This housing joins a motor and a strain wave reducer in line, and fixes both to the wrist of a grinding robot. Measured outward from the wrist's face, which has a 106 mm bore 5 mm deep and M6 threads on a 90 mm square, the motor seats at -4 mm (60 mm square, 50 mm pilot, four M4 screws on 70 mm) and the reducer at +10 mm (107 mm flange, 58 mm boss reaching 8 mm back, ten M5 screws on 96 mm); a turning flange of 110 mm begins at +43 mm. Grease between motor and reducer must stay in and dust out, the joint gives 178 N m at peak with 65 N m of bending, and 300 are needed a year.

Motor and reducer must share one axis, so both pilots are bored in one stiff piece. Nearly every surface is a seat, and a casting would be machined all over anyway; it is milled from a sawn 6061 block.

A 116 mm square plate, 11 mm thick, carries the four M6 wrist screws at its corners. They grip with 4 × 10,000 × 0.15 × 0.064 = 380 N m, against 178. A 105.9 mm spigot centres it in the wrist.

In front, a round cup with a 108 mm bore surrounds the reducer and ends 2 mm short of the turning flange. Its wall is only 2 to 3 mm, as it shields the reducer and bears no load.

A 14 mm web separates the two seats. Each seat has an O-ring groove 1.15 mm deep, which squeezes a 1.5 mm cord by 23%. The reducer's M5 threads run right through the web, but outside the rings, so they can't leak grease.

The part in build123d (millimetres):

```python
"""Wrist adapter. z runs outward from the wrist's centre; the wrist's face is at z = 77."""

import math
from typing import NamedTuple
from build123d import *

LARGE_PLAY = 0.1
BREAK, CAST_BREAK = 0.3, 0.5  # off a sharp edge, and off one between a machined face and the cast skin


class Thread(NamedTuple):
    pitch: float
    clearance: float
    head: float
    key: float
    sunk: float


METRIC = {
    3: Thread(0.5, 3.4, 5.5, 2.5, 6),
    4: Thread(0.7, 4.5, 7, 3, 8),
    5: Thread(0.8, 5.5, 8.5, 4, 10),
    6: Thread(1, 6.6, 10, 5, 12),
    8: Thread(1.25, 9, 13, 6, 16),
    10: Thread(1.5, 11, 16, 8, 20),
    12: Thread(1.75, 13.5, 18, 10, 20),
}
POINT = math.tan(math.radians(20))  # of a 140 degree drill


def polar(r, degrees):
    return r * math.cos(math.radians(degrees)), r * math.sin(math.radians(degrees))


def ring_of(d, count, start=0):
    return [polar(d / 2, start + 360 * k / count) for k in range(count)]


def grid(xs, ys):
    return [(x, y) for x in xs for y in ys]


def disc(d, x=0, y=0):
    return [(x, y, d / 2)]


def oblong(x0, x1, y0, y1, r):
    return [(x1 - r, y0 + r, r), (x1 - r, y1 - r, r), (x0 + r, y1 - r, r), (x0 + r, y0 + r, r)]


def arcs(outline, inset=0):
    """An outline is a band laid anticlockwise round circles (x, y, r). Gives each arc: centre, radius, and the outward direction at both ends."""
    pairs = zip(outline, outline[1:] + outline)
    out = [math.degrees(math.atan2(v - y, u - x) - math.acos((r - s) / math.hypot(u - x, v - y))) for (x, y, r), (u, v, s) in pairs]
    return [(x, y, r - inset, a, a + (b - a) % 360 - 360 * (r < 0)) for (x, y, r), a, b in zip(outline, out[-1:] + out, out)]


def wire(outline, at=Plane.XY, inset=0):
    if len(outline) == 1:
        x, y, r = outline[0]
        return Wire.make_circle(r - inset, shifted(at, x, y))
    spans = [[at.from_local_coords(Vector(x, y) + Vector(polar(r, t))) for t in (a, (a + b) / 2, b)] for x, y, r, a, b in arcs(outline, inset)]
    return Wire([e for s, t in zip(spans, spans[1:] + spans) for e in (Edge.make_three_point_arc(*s), Edge.make_line(s[2], t[0]))])


def sketch(outline, at=Plane.XY, inset=0):
    return Face(wire(outline, at, inset))


def prism(outline, at, height, inset=0):
    return Solid.extrude(sketch(outline, at, inset), at.z_dir * height)


def turned(profile, at=Plane.XY):
    """A solid of revolution about the plane's z, from (radius, z) corners."""
    section = Face(Wire.make_polygon([at.from_local_coords((r, 0, z)) for r, z in profile]))
    return Solid.revolve(section, 360, Axis(at.origin, at.z_dir))


def steps(*rows):
    """Corners of a stepped shaft or bore, from (diameter, z from, z to)."""
    return [(d / 2, z) for d, *ends in rows for z in ends]


def shaft(*rows, bore=0, at=Plane.XY):
    return turned([(bore / 2, rows[0][1]), *steps(*rows), (bore / 2, rows[-1][2])], at)


def shifted(at, x, y, z=0):
    return Plane(at.from_local_coords((x, y, z)), at.x_dir, at.z_dir)


def flipped(at, z=0):
    return Plane(at.from_local_coords((0, 0, z)), at.x_dir, -at.z_dir)


def level(z, x=0, y=0):
    return Plane((x, y, z))


class Pocket(NamedTuple):
    name: str
    at: Plane
    outline: list
    depth: float

    def cutters(self):
        return [prism(self.outline, self.at, -self.depth)]


class Bore(NamedTuple):
    """A round seat with a flat floor. lead: its chamfer; cored: the hole that is there already."""
    name: str
    at: Plane
    d: float
    depth: float
    lead: float = 0
    cored: float = 0

    def cutters(self):
        mouth = [(self.d / 2 + self.lead, 0), (self.d / 2, -self.lead)] if self.lead else [(self.d / 2, 0)]
        return [turned([(0, 0), *mouth, (self.d / 2, -self.depth), (0, -self.depth)], self.at)]


class Groove(NamedTuple):
    """For an O-ring (bore, cord) in a flat face, which squeezes it by 23%."""
    name: str
    at: Plane
    ring: tuple
    wide: float = 2
    depth: float = 1.15

    def cutters(self):
        return [shaft((self.ring[0] + 2 * self.wide, -self.depth, 0), bore=self.ring[0], at=self.at)]


class Holes(NamedTuple):
    """Drilled holes. sunk: diameter and depth of a counterbore."""
    name: str
    at: Plane
    spots: list
    d: float
    depth: float
    sunk: tuple = ()
    reamed: bool = False

    def cutters(self):
        rows = [(self.sunk[0], 0, -self.sunk[1]), (self.d, -self.sunk[1], -self.depth)] if self.sunk else [(self.d, 0, -self.depth)]
        if self.reamed:
            rows.append((self.d - 0.2, -self.depth, -self.depth - 1))
        profile = [(0, 0), *steps(*rows), (0, rows[-1][2] - rows[-1][0] / 2 * POINT)]
        return [turned(profile, shifted(self.at, *spot)) for spot in self.spots]


class Tapped(NamedTuple):
    """Threaded holes; the tap drill goes three pitches further, or to drilled."""
    name: str
    at: Plane
    spots: list
    m: float
    depth: float
    fine: float = 0
    drilled: float = 0

    @property
    def pitch(self):
        return self.fine or METRIC[self.m].pitch

    @property
    def core(self):
        return round(self.m - self.pitch + 0.01, 1), self.drilled or self.depth + 3 * self.pitch

    def cutters(self):
        d, deep = self.core
        profile = [(0, 0), *steps((self.m, 0, -self.depth), (d, -self.depth, -deep)), (0, -deep - d / 2 * POINT)]
        return [turned(profile, shifted(self.at, *spot)) for spot in self.spots]

    def threads(self):
        ends = [[list(self.at.from_local_coords((*spot, z))) for z in (0, -self.depth)] for spot in self.spots]
        return [{"male": False, "d": self.m, "pitch": self.pitch, "from": a, "to": b} for a, b in ends]


class Break(NamedTuple):
    """A 45 degree break round a machined face, whose outlines may overlap. spare: stretches where metal stands in the cutter's way."""
    name: str
    at: Plane
    outlines: list
    spare: list = []
    size: float = CAST_BREAK

    def cutters(self):
        low = self.size + 0.5
        stays = [Solid.make_loft([wire(outline, self.at.offset(z), self.size + z) for z in (-low - 0.5, 0.2)], ruled=True) for outline in self.outlines]
        stays += [prism(outline, self.at.offset(1), -low - 2) for outline in self.spare]
        return [solid for outline in self.outlines for solid in prism(outline, self.at.offset(-low), low + 0.1, -0.4).cut(*stays).solids()]


def screw_holes(name, at, spots, m, depth, sunk=0):
    return Holes(name, at, spots, METRIC[m].clearance, depth, (METRIC[m].sunk, sunk) if sunk else ())


def zero_notch(at, r, degrees=0):
    """Half of a joint's zero mark: at zero, a 4 mm gauge lies in the notches of both links."""
    return Pocket("zero notch", at, [(*polar(r + out, degrees), 2) for out in (2, 12)], 5)


def cut(*features):
    """Takes the features out of the part that is being built."""
    for feature in features:
        add(feature.cutters(), mode=Mode.SUBTRACT)


class Servo(NamedTuple):
    """An AC servo motor. z = 0 is its flange face, +z the shaft, +x the side with the plugs."""
    side: float
    flange: float
    pilot: float
    pilot_high: float
    circle: float
    m: int
    hole: float
    shaft: float
    shaft_long: float
    key: tuple  # width, length, middle
    stator: float
    brake: float
    length: float

    @property
    def spots(self):
        return ring_of(self.circle, 4, 45)


SERVO_400 = Servo(60, 7, 50, 3, 70, 4, 4.5, 14, 30, (5, 12, 22), 64, 96, 115)
SW25_FLANGE = 107
SW25_BOSS = 58
SW25_BACK = 36
SW25_LONG = 44
WRIST_HALF = 58
WRIST_NOSE = 77
ADAPTER_SPOTS = grid((-45, 45), (-45, 45))
ADAPTER_PILOT = 106
ROLL_6_OUT = 123


def milled_part(layers, *features):
    """layers: (outline, z from, z to), each standing on the one before."""
    with BuildPart() as part:
        for outline, z0, z1 in layers:
            extrude(sketch(outline, level(z0)), amount=z1 - z0)
        cut(*features)
    return part.part


MOTOR_6_Z, ADAPTER_SEAT, ADAPTER_END = WRIST_NOSE - 4, ROLL_6_OUT - SW25_BACK, ROLL_6_OUT - 5
WRIST_ADAPTER = [
    (disc(ADAPTER_PILOT - LARGE_PLAY), MOTOR_6_Z, WRIST_NOSE),
    (oblong(-WRIST_HALF, WRIST_HALF, -WRIST_HALF, WRIST_HALF, 13), WRIST_NOSE, WRIST_NOSE + 11),
    (disc(2 * WRIST_HALF - 2), WRIST_NOSE + 11, ADAPTER_END - 10),
    (disc(2 * WRIST_HALF - 4), ADAPTER_END - 10, ADAPTER_END)]
ADAPTER_GROOVES = [Groove("reducer's O-ring", level(ADAPTER_SEAT), (66, 1.5)), Groove("motor's O-ring", flipped(level(MOTOR_6_Z)), (53, 1.5))]  # with the motor's oil seal they close the grease room
WRIST_ADAPTER_CUTS = [
    Bore("cup", level(ADAPTER_END), SW25_FLANGE + 1, ADAPTER_END - ADAPTER_SEAT, 0.5),
    Bore("reducer pilot H7", level(ADAPTER_SEAT), SW25_BOSS, SW25_LONG - SW25_BACK + 0.5, 0.5),
    Tapped("reducer screws", level(ADAPTER_SEAT), ring_of(96, 10), 5, 17),
    screw_holes("wrist screws", level(WRIST_NOSE + 11), ADAPTER_SPOTS, 6, 12),
    zero_notch(level(ADAPTER_END), 55.2, -90),
    Bore("motor pilot H7", flipped(level(MOTOR_6_Z)), SERVO_400.pilot, 7, 0.5),
    Tapped("motor screws", flipped(level(MOTOR_6_Z)), SERVO_400.spots, SERVO_400.m, 9),
    *ADAPTER_GROOVES,
    *[Break("step", level(top), [outline], size=BREAK) for outline, _, top in WRIST_ADAPTER[1:]],
    Break("step", flipped(level(WRIST_NOSE)), [WRIST_ADAPTER[1][0]], size=BREAK),
]

result = milled_part(WRIST_ADAPTER, *WRIST_ADAPTER_CUTS)
```
